- The moving plate of a delta robot: six rods hold it, and it carries the drive that turns the gripper. Every gram is accelerated with each pick.
- Datum: its centre, in the plane of the six balls. The balls lie in pairs, 62.5 mm out at 0°, 120° and 240°, each 49.5 mm to the side.
- Ball studs: M8, 15 mm long, with a 16 mm collar that seats 24.5 mm from the ball's centre.
- On top, at 4 mm: a 40 mm square reducer with a 26 mm pilot and four M4 threads on a 46 mm circle, the first at -15°.
- Below, at -4 mm: a 68 mm bearing housing with four M3 screws on a 60 mm circle, the first at 30°. The reducer's shaft centres it.
- An M5 air fitting on top at radius 40, 0°, and right under it an M5 port from which the tool takes its air; M5 cable clamps at radius 62.5, 0° and 120°.
- Up to 530 N in a rod.
- 200 a year.

Mass counts most, so I mill it from 6061 plate and keep thickness only where threads need it.

- The middle is a 92 mm disc, 8 mm thick. If both rods of a pair pulled straight up with 530 N, 1,060 N × 40 mm would bend it at the reducer's screw to about 55 MPa, a fifth of yield.
- Three lugs, 16 mm square and 50 mm long, give the ball studs' collars their full seat. Studs enter from both ends, in holes 19 mm deep that leave 12 mm between them.
- The lugs' long edges are bevelled by 3 mm, and their roots are rounded to 6 mm.
- The 26 mm bore centres the reducer. Its screws come from below with heads sunk 4.5 mm, so the bearing housing lies flat over them.
- The housing gets threads but no pilot, since the shaft centres it.
- The plate stays bare aluminium, which is enough in a dry hall.

CAD program (CadQuery, mm):

```python
"""Platform."""

import math
import cadquery as cq

SECTORS = (300, 180, 60)
WRIST_R = 62.5
ARM_WIDTH = 50
BALL_THREAD = 8
BALL_THREAD_LENGTH = 15
PLATFORM_D, PLATFORM_T, LUG, LUG_BEVEL = 92, 8, 16, 3
SMALL_CIRCLE = 46
WRIST_PILOT = 26
HOUSING_CIRCLE = 60
HOUSING_THREAD = 6.7
HEAD_ROOM = 4.5
AIR_OUTLET = (40, SECTORS[2])
CLEARANCE = {3: 3.4, 4: 4.5, 5: 5.5, 6: 6.6, 8: 9, 10: 11}
LEAD_IN = 0.5


def polar(r, angle):
    return r * math.cos(math.radians(angle)), r * math.sin(math.radians(angle))


def on_circle(d, count, start=0):
    return [polar(d / 2, start + 360 * k / count) for k in range(count)]


def turned(point, angle):
    x, y = polar(math.hypot(*point[:2]), math.degrees(math.atan2(point[1], point[0])) + angle)
    return (x, y, *point[2:])


def rounds(points, d, z0, z1):
    """Round pins along z, to cut holes with."""
    return cq.Workplane("XY", origin=(0, 0, z0)).pushPoints(points).circle(d / 2).extrude(z1 - z0)


MIDDLE = [(0, 0)]
SMALL_SCREWS = on_circle(SMALL_CIRCLE, 4, 45)
HOUSING_SCREWS = on_circle(HOUSING_CIRCLE, 4)

STUD_SEATS = [(turned((WRIST_R, side * ARM_WIDTH / 2, 0), a), turned((0, side, 0), a)) for a in (0, 120, 240) for side in (1, -1)]
PLATFORM_TURN = SECTORS[2]
PLATFORM_SCREWS, PLATFORM_THREADS = ([turned(p, -PLATFORM_TURN) for p in places] for places in (SMALL_SCREWS, HOUSING_SCREWS))
PLATFORM_AIR = polar(AIR_OUTLET[0], AIR_OUTLET[1] - PLATFORM_TURN)
CABLE_ARMS = (1, 2)
LUG_CLIPS = [polar(WRIST_R, SECTORS[k] - PLATFORM_TURN) for k in CABLE_ARMS]

ARM_LENGTH = WRIST_R + LUG / 2
arms = cq.Workplane("XY").polarArray(ARM_LENGTH / 2, 0, 360, 3).box(ARM_LENGTH, ARM_WIDTH, PLATFORM_T)
lugs = cq.Workplane("XY").polarArray(WRIST_R, 0, 360, 3).box(LUG, ARM_WIDTH, LUG)

platform = (
    cq.Workplane("XY")
    .circle(PLATFORM_D / 2)
    .extrude(PLATFORM_T / 2, both=True)
    .union(arms)
    .edges("|Z")
    .filter(lambda e: math.hypot(e.Center().x, e.Center().y) < PLATFORM_D / 2 + 0.1)
    .fillet(6)
    .union(lugs)
    .edges()
    .filter(lambda e: abs(abs(e.Center().z) - LUG / 2) < 0.01 and e.Length() > LUG + 1)
    .chamfer(LUG_BEVEL)
)

# wrist pilot with its lead-in
platform = (
    platform.cut(rounds(MIDDLE, WRIST_PILOT, -PLATFORM_T / 2, PLATFORM_T / 2))
    .edges(cq.selectors.BoxSelector((-1, -1, PLATFORM_T / 2 - 1), (1, 1, PLATFORM_T / 2 + 1)))
    .chamfer(LEAD_IN)
)

platform = (
    platform.cut(rounds(PLATFORM_SCREWS, CLEARANCE[4], -LUG, LUG))
    .cut(rounds(PLATFORM_SCREWS, 8, -PLATFORM_T / 2, -PLATFORM_T / 2 + HEAD_ROOM))
    .cut(rounds(PLATFORM_THREADS, 3, -PLATFORM_T / 2, -PLATFORM_T / 2 + HOUSING_THREAD))
    .cut(rounds([PLATFORM_AIR, *LUG_CLIPS], 5, -LUG, LUG))
)

for point, way in STUD_SEATS:
    seat = cq.Plane(origin=point, xDir=(0, 0, 1), normal=way)
    platform = platform.cut(cq.Workplane(seat).circle(BALL_THREAD / 2).extrude(-(BALL_THREAD_LENGTH + 4)))

result = platform
```
